The drive wheel of a mower has an aluminium hoop under its tyre, 267.4 mm in inside diameter and 56 mm wide. Your part joins that hoop to the axle.

The axle ends in a flange of 46 mm diameter with a pilot of 16 mm and four M5 threads on a circle of 34 mm. Take the flange's face as datum: the hoop's middle lies 14 mm inboard of it. A cover disc is clamped against the outer side by the same four screws, so that side must be flat near the centre. The wheel carries 157 N at rest and 470 N over a kerb, and passes on 30 Nm at peak in both directions. The mower is lifted by hand, so weight matters. Mud, wet grass and hosing are normal. Two wheels a machine make 300 a year.

A flat plate between flange and hoop is enough, since the load passes only 14 mm beside the flange. I cut it from 4.76 mm 5052 and weld it into the aluminium hoop. Its diameter of 267.2 mm leaves 0.1 mm all round, so the hoop centres it for welding.

The 16.3 mm centre hole sits on the axle's pilot, and four 5.5 mm holes take the screws.

Six holes of 62 mm on a radius of 80 mm take out 0.23 kg a wheel. They leave spokes 18 mm wide at the narrowest. At peak torque each spoke carries 30 / 0.08 / 6 = 63 N in the plane of the plate, which is little. Inside the holes the plate stays whole out to a radius of 49 mm, well past the flange's 23 mm.

The part in FreeCAD (millimetres):

```python
"""Wheel web."""

import math
import FreeCAD as App
import Part
from FreeCAD import Vector

T2 = 2.28
T5 = 4.76
CLEAR = {3: 3.4, 4: 4.5, 5: 5.5, 6: 6.6, 8: 9}
TYRE_BORE = 272
WHEEL_PCD = 34
WHEEL_PILOT = 16
LIGHTENING = (6, 80, 62)  # count, pitch radius, diameter


def polar_holes(radius, pitch_radius, count):
    holes = []
    for i in range(count):
        a = 2 * math.pi * i / count
        pos = Vector(pitch_radius * math.cos(a), pitch_radius * math.sin(a), 0)
        holes.append(Part.makeCylinder(radius, T5, pos))
    return holes


count, r, d = LIGHTENING
web = Part.makeCylinder(TYRE_BORE / 2 - T2 - 0.1, T5)
holes = [Part.makeCylinder(WHEEL_PILOT / 2 + 0.15, T5)]
holes += polar_holes(CLEAR[5] / 2, WHEEL_PCD / 2, 4)
holes += polar_holes(d / 2, r, count)
web = web.cut(holes)

result = web
Part.show(result)
```
